- Gives a crane a hold on a finished roof, which is hoisted once by four points.
- It sits under a truss flange of 2 mm aluminium 5052, beneath a 9 mm hole. A 1.27 mm roof sheet lies on the flange. Both slope at 25°, so a plumb sling pulls 25° off the hole's axis.
- From the hole's centre it is 16 mm to the truss's web, whose bend has a 4 mm inside radius. The flange's free edge is 18 mm away on the other side.
- An M8 eyebolt with a 13 mm shank goes in from above. Later an M8 × 16 sealing screw takes its place for good.
- Nobody can reach the underside once the roof is closed.
- Load: walls, doors and roof together are estimated at 290 kg. Even if two points took all of that, each would carry 290 × 9.81 / 2 = 1.4 kN.
- Needed: 240 a year.

The flange alone cannot hold the eyebolt: 2 mm of sheet has less than two turns of an M8 thread. A loose nut would need a spanner underneath, where nobody can reach. So a tapped block is welded to flange and web before the roof is closed.

It is 6061-T6 aluminium, which welds to the truss. It is sawn from 80 × 25 mm flat bar and bevelled, then drilled 26 mm deep and tapped 20 mm deep from above.

It is 25 mm long along the flange and 28.5 mm wide across it, so that it reaches the web. A 5 mm bevel clears the bend's 4 mm radius. On the free side 5.5 mm of flange is left for the weld.

The height is 80 mm, for its hold on the web. Sheet and flange use up 3.3 mm of each screw, so a swivel eye with a 20 mm shank has 16.7 mm of thread in the block, and the sealing screw's tip stays inside it. Counting only half of the thread's cylinder, 1400 / (π × 8 × 16.7 / 2) gives about 7 MPa in shear. 
The flange alone is too weak for that load. The hole is 12 mm from the bend, and toward the eave the flange ends 17 mm from the hole, so about 41 mm of it shares the pull: 1400 × 12 / (41 × 2² / 6) gives about 610 MPa, where 5052-H32 yields near 190. So the block is also welded to the web, down both edges of its side and along its foot. At the foot it pulls the web with only 1400 × 16 / 80 = 280 N. Even softened by the weld to a yield of about 65 MPa, 2 mm of web gives way only at about 2π × 65 × 2² / 4 = 410 N. How far flange and web bend is to be tested before a roof hangs on them.

The eyebolt falls short too. An M8 to DIN 580 is rated for 140 kg along its axis and about 95 kg at 45°, but two points would carry 145 kg each, and aslant. So the roof is hoisted by M8 swivel eyes instead, rated for at least 200 kg at any angle. Their shank is 20 to 23 mm long: in aluminium they want 16 mm of thread, twice their diameter, and sheet and flange use up 3.3 mm. The longest then ends 0.3 mm short of the thread's end. The eyebolt still fits the thread, so the hoisting instructions must rule it out.

The part in OpenSCAD (millimetres):

```openscad
// Lifting block. Takes an M8 swivel eye while the roof is hoisted, and a sealing screw after
// Welded under the truss's flange and, on its -x side, to the web

$fn = 96;

side = 25;
height = 80;
to_web = 16;      // from the hole's centre
bevel = 5;        // clears the bend between flange and web
bore = 8;
thread = 20;
core = 6.8;       // tapping drill
core_depth = 26;
eps = 0.01;

difference() {
    rotate([90, 0, 0])
        linear_extrude(height = side, center = true)
            polygon([[-to_web, -height], [side / 2, -height], [side / 2, 0],
                     [bevel - to_web, 0], [-to_web, -bevel]]);
    translate([0, 0, -thread])
        cylinder(d = bore, h = thread + eps);
    translate([0, 0, -core_depth])
        cylinder(d = core, h = core_depth);
}
```
